The underside of a rover's body, which closes its welded frame from below and carries the battery and electronics, about 4 kg in all, over rough ground. One a year.

Positions in mm from the middle, x forward, y left:
- Frame: 476 x 396 outside, of 20 mm tube, with screw holes at (±130, ±188) and (±228, ±140).
- M6 bolts of the axle blocks pass through into the frame at (±21, ±188).
- Battery tray, screwed from below: (-196 and -86, -169 and -35).
- Board rack, from below: (28 and 204, ±160).
- Computer, tapped M4 from below: (-170 and -80, 95).
- Fuse holder, whose M4 screws come from above: (-172 and -108, 8).
- Camera pod underneath, screwed from above: (-18, ±22). Its lead, with a 10 mm plug, enters at (-68, 0) through a gland for a 16 mm hole.
- Dust must stay out, and hands will meet the edges.

Everything here is a hole pattern in one plane, so I use a flat sheet cut by laser, in 5052-H32. It measures 476 x 396 mm, flush with the frame.

I make it 1.5 mm thick. Stiffness goes with the cube of thickness, so a 1 mm sheet would sag 3.4 times as far under the battery.

Most holes are 4.8 mm, to clear 4.2 mm tapping screws into the frame, tray, rack and pod. The axle bolts get 6.6 mm and the computer's screws 4.5 mm. The fuse holder is screwed from above, and 1.5 mm of aluminium is too thin for an M4 thread, so its two holes are 5.4 mm for self-clinching nuts. The 16 mm hole takes the gland and lets the camera's plug through first.

There are no lightening holes, since each would let dust in. The edges are broken on both faces.

The model, in CadQuery:

```python
"""Floor."""

import cadquery as cq

SIDES = (-1, 1)


def both(half):
    return -half, half


def grid(a, b):
    return [(i * a, j * b) for i in SIDES for j in SIDES]


CLEAR = {3: 3.4, 4: 4.5, 5: 5.5, 6: 6.6, 8: 9}
CLINCH_HOLE = 5.4  # for an M4 self-clinching nut
SHEET_HOLE = 4.8  # clears a 4.2 screw
FRAME_X = 238
FRAME_Y = 198
RAIL = 20
RAIL_X, RAIL_Y = FRAME_X - RAIL / 2, FRAME_Y - RAIL / 2
FLOOR_T = 1.5
RAIL_SCREW = 130
CROSS_SCREW = 140
GROMMET_HOLE = 16
BELLY_AT = (-18, 0)
BELLY_SCREW = 22
BELLY_CABLE = (-68, 0)
BATTERY_AT = (-141, -102)
FUSE_AT = (-140, 8)
TRAY_BOSSES = grid(55, 67)
COMPUTER_AT, COMPUTER_SCREWS = (-125, 95), [(-45, 0), (45, 0)]
RACK_AT = (116, 0)
RACK_SCREWS = grid(88, 160)
UNIT_SCREW = 32
BLOCK_SCREW = 21


def about(centre, points):
    return [(centre[0] + a, centre[1] + b) for a, b in points]


FLOOR_SCREWS = grid(RAIL_SCREW, RAIL_Y) + grid(RAIL_X, CROSS_SCREW)
TRAY_SCREWS, FUSE_SCREWS = about(BATTERY_AT, TRAY_BOSSES), about(FUSE_AT, [(x, 0) for x in both(UNIT_SCREW)])
BELLY_SCREWS = about(BELLY_AT, [(0, y) for y in both(BELLY_SCREW)])

result = (
    cq.Workplane("XY")
    .box(2 * FRAME_X, 2 * FRAME_Y, FLOOR_T, centered=(True, True, False))
    .edges("|Z")
    .fillet(2)
    .faces(">Z")
    .workplane(origin=(0, 0, FLOOR_T))
    .pushPoints(FLOOR_SCREWS + about(RACK_AT, RACK_SCREWS) + BELLY_SCREWS + TRAY_SCREWS)
    .hole(SHEET_HOLE)
    .pushPoints(grid(BLOCK_SCREW, RAIL_Y))
    .hole(CLEAR[6])
    .pushPoints(FUSE_SCREWS)
    .hole(CLINCH_HOLE)
    .pushPoints(about(COMPUTER_AT, COMPUTER_SCREWS))
    .hole(CLEAR[4])
    .pushPoints([BELLY_CABLE])
    .hole(GROMMET_HOLE)
)
```
